- Carries one wafer, face down, in a turning tube above evaporation sources.
- Wafer: 50.8 mm in diameter, 0.28 mm thick, with a flat 15.9 mm long. A loose ring 4 mm high, of the same diameter, lies on its back.
- Datum: an upward shelf in the tube, between 87 and 90 mm in diameter, on which the holder rests. Above it the tube's bore is 90 mm.
- Below the shelf the tube narrows: 87 mm down to -1 mm, then 70 mm down to -3 mm, where it ends.
- The wafer's lower face lies at -1 mm. Vapour reaches the wafer's centre up to 10° off the axis.
- A heater's skirt hangs at +9 mm.
- Temperature up to 700 °C in ultra-high vacuum; little heat may pass to the tube.
- Two rods with M4 ends lift the holder out from above.
- Five a year.

At 700 °C in ultra-high vacuum the holder must neither creep nor give off vapour that reaches the film. Molybdenum does both jobs and expands little. It is turned from a disc.

The wafer lies in a 51.4 mm pocket, 0.3 mm clear all round. It rests on a ledge that leaves a 47 mm opening, so 1.9 mm of its rim is covered; at the flat it is 0.6 mm, and still 0.3 mm if the wafer lies against the pocket's wall. The ledge is only 1 mm thick: at 10° it shades less than 0.2 mm of film. The pocket is 5 mm deep, and wafer and ring together stay below its top.

Outside, an 89 mm flange, 4 mm thick, sits on the shelf. It touches only from 87 to 89 mm, a line 1 mm wide, which keeps the heat path to the tube small. A 69 mm foot reaches down into the 70 mm opening and brings the wafer to its height.

Two M4 threads on a 79 mm circle go through the flange for the lifting rods. The top stays 5 mm below the heater's skirt.

CAD program (CadQuery, mm):

```python
"""Wafer holder, upright; z = 0 is the foot's underside, 2 mm below the tube's shelf."""

import cadquery as cq

WAFER_D = 50.8
ROTOR_BORE = 90

HOLDER_LIFTS = [(79 / 2, 0), (-79 / 2, 0)]  # M4, for the rods that lift the holder out through the top port

holder = (
    cq.Workplane("XY")
    .circle(69 / 2)
    .extrude(2)
    .faces(">Z")
    .workplane()
    .circle((ROTOR_BORE - 1) / 2)
    .extrude(4)
    .faces(">Z")
    .workplane()
    .cboreHole(WAFER_D - 3.8, WAFER_D + 0.6, 5)  # wafer pocket 51.4
    .faces(">Z")
    .workplane()
    .pushPoints(HOLDER_LIFTS)
    .hole(4)
)

result = holder
```
